- Closes the cable opening in the floor of a switchgear cabinet and carries the glands of the outgoing power cables.
- The installer takes it off, drills it to suit the cables on site and puts it back.
- Floor: 1.5 mm steel sheet with an opening 400 wide and 240 deep. From the opening's middle, 3.7 pilot holes for 4.8 screws lie at ±210 across and ±130 in depth.
- Room: the floor is cut away for the anchors from 152 behind the middle.
- Cables: single cores up to 120 mm², at up to 250 A and 50 Hz. Each phase may pass through a hole of its own. The cables are cleated above, so the plate doesn't carry their weight.
- Indoors at 35 °C, IP20, no fans.
- 500 a year.

Single cores at 250 A decide the material. A steel plate would close a magnetic path round each core, and the alternating field would heat it. Aluminium is not magnetic, and it is easy to drill on site.

The plate is a flat blank of 5052-H32, 440 x 280 and 4 thick, cut in one step with no folds. It needs no coat indoors.

It laps the opening by 20 on every side. The screw holes lie in the middle of that lap, 10 from the plate's edge and 10 from the opening, so the whole 400 x 240 field stays free for glands. The rear edge is 140 from the middle, 12 short of the floor's cut-outs.

Four 5.5 holes clear the 4.8 screws. They are reached from above, so the plate lifts out into the cabinet. The corners are rounded to 5.

The part in CadQuery (millimetres):

```python
"""Gland plate."""

import cadquery as cq

# Power gland plate
GLAND_W = 440
GLAND_D = 280
GLAND_T = 4
GLAND_LAP = 20
FRAME_CLEAR = 5.5

result = (
    cq.Workplane("XY")
    .box(GLAND_W, GLAND_D, GLAND_T, centered=(True, True, False))
    .edges("|Z")
    .fillet(5)
    .faces(">Z")
    .workplane(origin=(0, 0, GLAND_T))
    .rarray(GLAND_W - GLAND_LAP, GLAND_D - GLAND_LAP, 2, 2)
    .hole(FRAME_CLEAR)
)
```
